Please draw the part that shuts the lock's pawl into the knee housing and carries its solenoid. Datum is the knee axis on the cheek's flat outer face, x forward, z up.

The pawl lies in a window from x -2 to 11.5, z -25.5 to -15.5. Its 8 mm round end sticks out at x 17, z -20.5, and you are lowered over it from above before both go into the cheek. The solenoid stands upright on your outer face, 20 mm high and 12 wide, centred at x 23.7, z -1.8, with two M2 threads, one 10 mm above the other, in its 1 mm base. A 3 mm dowel stands 2.5 mm out of the cheek at that same centre. The cheek has M3 threads at x -6 and -15, z -21.

Stay clear of the knee encoder: 16 mm radius round the axis, plus 7 mm wide ears reaching 21.5 mm at 45° and 225°. Stay above the frame's side plate too: its top edge is at z -25.8, and it stands 0.04 mm proud of the cheek. Forces are a few newtons. We need two a year.

With only a few newtons to carry, a flat plate is enough: 3.04 mm 6061 sheet, laser cut, with the small holes drilled and countersunk afterwards.

The outline climbs in steps. It stays at z -17 under the encoder's lower ear, 0.8 mm clear, rises to -13 from x 9, and ends as a 12 mm wide strip behind the solenoid. A slot 8.6 mm wide, open at the bottom, lets the plate drop over the pawl's round end.

The solenoid's two screws are countersunk from the back, because that face must lie flat on the cheek. The two M3 holes are at the rear end, so the dowel holds the front end in place under the solenoid. Its hole is 3.1 mm, easy to push on by hand.

The part in CadQuery (millimetres):

```python
"""Pawl keeper. Flat, with x and y as the leg's x and z, and the outer face at z = 0."""

import math
import cadquery as cq

LEAD_IN = 0.3
CLEAR = {2: 2.4, 3: 3.4, 5: 5.5, 6: 6.6}  # ISO 273 medium
SINK_M2 = 4.48
SIDE_T = 3.04
POST_X = (17, 27.5)
LOCK_OPEN = 10
PAWL_AT = (POST_X[0], -20.5)
LEVER_ARM = 6.5
LEVER_RISE = 2.5
KEEPER_T, KEEPER_BOTTOM, KEEPER_STEPS, KEEPER_SLOT, KEEPER_R = SIDE_T, -25, [(-19, -17), (9, -13)], 8.6, 1.5  # a plate carries the solenoid and shuts the pawl in
KEEPER_SCREWS = [(-6, -21), (-15, -21)]
DOWEL_HOLE = 3.1
PULL_SOLENOID_FRAME = 20  # frame length
PULL_SOLENOID_W = 12  # frame width
PULL_SOLENOID_SPRING = 2.8  # length of the pressed spring
PULL_SOLENOID_EYE = 5  # plunger stands out beyond the spring's clip
PULL_SOLENOID_HOLES = 10  # between the two holes, one above the other
PLUNGER_EYE = PULL_SOLENOID_SPRING + PULL_SOLENOID_EYE / 2 + 0.3  # from the frame, with the plunger drawn in


def sin(angle):
    return math.sin(math.radians(angle))


LEVER = (cq.Location((0, 0, 0), (0, 0, 1), -LOCK_OPEN / 2) * cq.Location((LEVER_ARM, LEVER_RISE, 0))).toTuple()[0]  # the plunger's eye, from the middle of the pawl's round end; the pawl's pin through that eye lies level at half the pawl's swing
LOCK_STROKE = 2 * LEVER_ARM * sin(LOCK_OPEN / 2)
EYE_AT = (PAWL_AT[0] + LEVER[0], PAWL_AT[1] + LEVER[1])
SOLENOID_AT = (EYE_AT[0], EYE_AT[1] + LOCK_STROKE + PLUNGER_EYE + PULL_SOLENOID_FRAME / 2)
SOLENOID_SCREWS = [(SOLENOID_AT[0], SOLENOID_AT[1] + side * PULL_SOLENOID_HOLES / 2) for side in (-1, 1)]

front = SOLENOID_AT[0] + PULL_SOLENOID_W / 2
back = front - PULL_SOLENOID_W
top = SOLENOID_AT[1] + PULL_SOLENOID_FRAME / 2
(back_1, top_1), (back_2, top_2) = KEEPER_STEPS
slot_r = KEEPER_SLOT / 2

keeper = (
    cq.Workplane("XY")
    .moveTo(back_1, KEEPER_BOTTOM)
    .lineTo(PAWL_AT[0] - slot_r, KEEPER_BOTTOM)
    .lineTo(PAWL_AT[0] - slot_r, PAWL_AT[1])
    .threePointArc((PAWL_AT[0], PAWL_AT[1] + slot_r), (PAWL_AT[0] + slot_r, PAWL_AT[1]))
    .lineTo(PAWL_AT[0] + slot_r, KEEPER_BOTTOM)
    .lineTo(front, KEEPER_BOTTOM)
    .lineTo(front, top)
    .lineTo(back, top)
    .lineTo(back, top_2)
    .lineTo(back_2, top_2)
    .lineTo(back_2, top_1)
    .lineTo(back_1, top_1)
    .close()
    .extrude(KEEPER_T)
    .edges("|Z")
    .filter(lambda e: abs(e.Center().y - PAWL_AT[1]) > 1e-4)
    .fillet(KEEPER_R)
)

keeper = (
    keeper.faces(">Z")
    .workplane(origin=(0, 0, KEEPER_T))
    .pushPoints(KEEPER_SCREWS)
    .hole(CLEAR[3])
)
keeper = (
    keeper.faces(">Z")
    .workplane(origin=(0, 0, KEEPER_T))
    .pushPoints(SOLENOID_SCREWS)
    .cskHole(CLEAR[2], SINK_M2, 90)
)
# a bore with its lead-in
keeper = (
    keeper.faces(">Z")
    .workplane(origin=(0, 0, KEEPER_T))
    .pushPoints([SOLENOID_AT])
    .cskHole(DOWEL_HOLE, DOWEL_HOLE + 2 * LEAD_IN, 90)
)

result = keeper
```
